Job: hold 500 mL of sample above a filter membrane, with 10 mm of freeboard and a readable mark every 50 mL, and press the membrane's edge down airtight.

Heights are from the foot's face when locked. The membrane works over its middle 40 mm, in a 47.4 mm seat whose rim reaches +1. The funnel locks by a clockwise turn under four tabs, 90° apart and 16 mm wide, 51 mm across inside. Their undersides slope 6° (17.4 mm a turn) and are at +5.4 mid-tab. Their socket is 54.7 mm in bore and ends at +8.9. End stops close the tabs' far edges; clamping needs 0.5 mm of take-up before them.

A hand gives 1.2 N·m, for 80 N of clamp; vacuum makes it 150 N. The foot turns on the membrane. Stay below +160, and light. Water, 25% ethanol, repeated steam at 121 °C. 3,000 a year.

Repeated steam and a level read through the wall lead to PPSU, as PES crazes far sooner in steam. It is injection moulded with a 2.2 mm cup wall to keep it light.

The cup opens from the neck to a 91 mm rim and is 127 mm high. 500 mL stands at about 111 mm, leaving 16 mm. Its taper of nearly 3° also releases the core.

The foot is 40 mm inside and 46 mm outside, which leaves about 0.6 mm a side in the seat. Both edges are rounded 0.5 mm, because it turns on the membrane. A diaphragm gate in the bore fills it evenly, so no weld line crosses the sealing face.

Four lugs, 54.2 mm across, carry 6° ramps set 0.04 mm into the tabs' ramps for preload. They wedge about 11° before the stops, worth 0.53 mm of take-up. Chamfers lead them in.

Ten marks are cut only 0.1 mm deep. The cup shrinks clear of them, so its cavity needs no split above the neck. Round the neck, two slides form the gap between the lugs' ramps and the cup.

The part in CadQuery (millimetres):

```python
"""Funnel."""

from math import pi, radians, sin, tan
import cadquery as cq

MEMBRANE_T = 0.15
OPEN_D = 40
DISC_T = 3
DISC_GIVE = 0.05  # preload: the locked funnel bends the edge of the disc under the membrane so far down
TAB_R = 25.5
DISC_Z = 35
EDGE_Z = DISC_Z - DISC_GIVE
FOOT_Z = EDGE_Z + DISC_T + MEMBRANE_T
LUGS, LUG_R, LUG_ARC, LUG_T, LEAD_IN = 4, 27.1, 34, 3, 1
RAMP, RAMP_Z, RAMP_FALL, TAB_ROOT = 6, 43.5, tan(radians(3)), 0.8
RAMP_GIVE = 0.04  # interference of the ramps, by which tabs and lugs spring under the hand's 80 N of clamp
TAB_AT = 50
SPARE_TURN = 12
RAMP_R = (TAB_R + LUG_R) / 2
RAMP_LEAD = round(2 * pi * RAMP_R * tan(radians(RAMP)), 1)
LOCK_AT = TAB_AT + LUG_ARC / 2 + SPARE_TURN
FUNNEL_H, RIM_R, RIM_ROUND, CUP_WALL = 127, 45.5, 0.5, 2.2
SHOULDER_R, SHOULDER_Z, SHOULDER_ROUND = 40, 17, 15
THROAT_R, THROAT_Z = 24.2, 11
FOOT_R, FOOT_ROUND = 23, 0.5  # both edges are rounded, to spare the membrane
LAND_H = 2.5  # straight part of the bore, where the gate is cut out
LUG_TOP = RAMP_Z + RAMP_LEAD * SPARE_TURN / 360 + RAMP_GIVE - FOOT_Z
CUP_OUTER = [(0, 0), (FOOT_R, 0), (THROAT_R, THROAT_Z, 2), (SHOULDER_R, SHOULDER_Z, SHOULDER_ROUND),
             (RIM_R, FUNNEL_H), (0, FUNNEL_H)]
CUP_INNER = [(0, 0), (OPEN_D / 2, 0), (OPEN_D / 2, LAND_H), (THROAT_R - 2.6, THROAT_Z + 1.4, 4),
             (SHOULDER_R - CUP_WALL, SHOULDER_Z + 1.6, SHOULDER_ROUND - CUP_WALL), (RIM_R - CUP_WALL, FUNNEL_H), (0, FUNNEL_H)]
CAPACITY, TICK_ML, TICK_AT = 500, 50, 112  # mL, mL a tick, degrees (when locked) from the hose barb on the part with the tabs
TICK_LONG, TICK_SHORT, TICK_W, TICK_DEPTH = 14, 9, 0.6, 0.1  # shallower than the cup shrinks in its mould


def section(points, plane="XZ"):
    """A face through the corners (r, z); (r, z, R) is a rounded corner."""
    sketch = cq.Sketch().polygon([p[:2] for p in points + points[:1]])
    for r, z, radius in (p for p in points if len(p) == 3):
        sketch = sketch.vertices(cq.selectors.NearestToPointSelector((r, z, 0))).fillet(radius).reset()
    return cq.Workplane(plane).placeSketch(sketch)


def under_ramp(r):
    """The room under a ramp that is centred on +X at z = 0, out to a rounded edge at r."""
    room = section([(0, -RAMP_Z), (r + RAMP_Z / 5, -RAMP_Z), (r, (RAMP_R - r) * RAMP_FALL, TAB_ROOT), (0, RAMP_R * RAMP_FALL)]).revolve()
    return room.rotate((0, 0, 0), (1, 0, 0), RAMP)


def lug():
    """One locking lug, its thick end on +X: a ramp on top, and lead-ins below and at the end that enters first."""
    nose, low = -LUG_R * sin(radians(LUG_ARC)), LUG_TOP - LUG_T
    block = section([(nose, low - 0.2, LEAD_IN), (0, low - 0.2), (0, THROAT_Z), (nose + LUG_T * 2, THROAT_Z),
                     (nose, low + LUG_T / 2)], "YZ").extrude(LUG_R)
    ring = section([(FOOT_R - 1, low - 0.1), (LUG_R - LEAD_IN, low), (LUG_R, low + LEAD_IN), (LUG_R, THROAT_Z), (FOOT_R - 1, THROAT_Z)]).revolve()
    ramp = under_ramp(LUG_R).rotate((0, 0, 0), (0, 0, 1), -LUG_ARC / 2).translate((0, 0, LUG_TOP))
    return block.intersect(ring).intersect(ramp)


def level(ml):
    """The height, to 0.1, at which that much liquid stands over the membrane."""
    room = section(CUP_INNER).revolve()

    def held(tenths):
        wet = room.intersect(cq.Workplane("XY").circle(RIM_R).extrude(tenths / 10))
        return wet.val().Volume() / 1000

    low, high = 1, FUNNEL_H * 10
    while low < high:
        middle = (low + high) // 2
        if held(middle) > ml:
            high = middle
        else:
            low = middle + 1
    return low / 10


def ticks():
    """What the volume scale's ticks take out of the cup's outside."""
    marks = cq.Workplane("XY")
    for ml in range(TICK_ML, CAPACITY + 1, TICK_ML):
        marks = marks.union(
            cq.Workplane("XY", origin=(RIM_R / 2, 0, level(ml)))
            .box(RIM_R, TICK_SHORT if ml % 100 else TICK_LONG, TICK_W)
        )
    return marks.cut(section([(max(r - TICK_DEPTH, 0), *rest) for r, *rest in CUP_OUTER]).revolve())


funnel = (
    section(CUP_OUTER).revolve()
    .cut(section(CUP_INNER).revolve())
    .edges(">Z").fillet(RIM_ROUND)
    .edges("<Z").fillet(FOOT_ROUND)
)
for i in range(LUGS):
    funnel = funnel.union(lug().rotate((0, 0, 0), (0, 0, 1), i * 360 / LUGS))
funnel = funnel.cut(ticks().rotate((0, 0, 0), (0, 0, 1), TICK_AT - LOCK_AT))

result = funnel
```
